A tattoo machine's electromagnet pulls this moving piece down, and its front end drives the needle bar. With x from the hinge's middle, a leaf spring lies on its top and must stay free up to x = 4.5 mm; an M4 screw at 11.5 mm reaches 4.1 mm below the top. Two 7.6 mm magnet poles stand at x = 8 and 30.5 mm, their faces 5.2 mm below the top when the piece is level, and about 25 µWb passes between them. The needle bar's grommet needs a pin 3.2 mm across and 6 mm long with its middle at 46 mm, where a snag can pull up with 10 N. It swings about 130 times a second, so mass counts; 30,000 are made yearly.

Flux wants section and speed wants little mass. Flat bar of mild steel S235, 10 x 5 mm, meets both: 25 µWb makes 0.5 T in the full section and 0.8 T beside the screw hole, and the piece weighs 15 g. Its 5 mm thickness leaves 0.2 mm over the poles when level.

The bar runs from x = 4.5 to 43 mm, so it reaches over both poles, all but 0.3 mm of the rear one's edge, and puts the 6 mm pin's middle at 46 mm. It is sawn to 38.5 mm plus the pin, which is turned from the same metal. That leaves no joint to work loose, and a 10 N snag bends the pin's root by only 9 MPa.

The M4 hole is tapped straight through. The screw stops 0.9 mm short of the underside, which stays flat for the poles. A 0.6 mm radius on the pin's end leads the grommet on, and the piece is blackened.

CAD program (FreeCAD, mm):

```python
"""Armature. Along z from its rear end."""

import FreeCAD as App
import Part
from FreeCAD import Vector

M4 = 4
TUBE_X = 38
PIVOT_X = -8
PIN_D, PIN_L, PIN_EDGE = 3.2, 6, 0.6  # for the standard needle bar grommet
BAR_REAR, BAR_W, BAR_T, BAR_SCREW_X = 4.5, 10, 5, 11.5
BAR_L = TUBE_X - PIVOT_X - BAR_REAR - PIN_L / 2  # puts the pin's middle 46 from the hinge; TUBE_X and PIVOT_X count from the rear pole's middle

screw_hole = Part.makeCylinder(
    M4 / 2, 2 * BAR_T, Vector(0, -BAR_T, BAR_SCREW_X - BAR_REAR), Vector(0, 1, 0)
)

pin = Part.makeCylinder(PIN_D / 2, PIN_L, Vector(0, 0, BAR_L))
pin_end = [e for e in pin.Edges if e.CenterOfMass.z > BAR_L + PIN_L - 0.01]
pin = pin.makeFillet(PIN_EDGE, pin_end)

bar = Part.makeBox(BAR_W, BAR_T, BAR_L, Vector(-BAR_W / 2, -BAR_T / 2, 0))
bar = bar.fuse(pin).cut(screw_hole)

result = bar
Part.show(result)
```
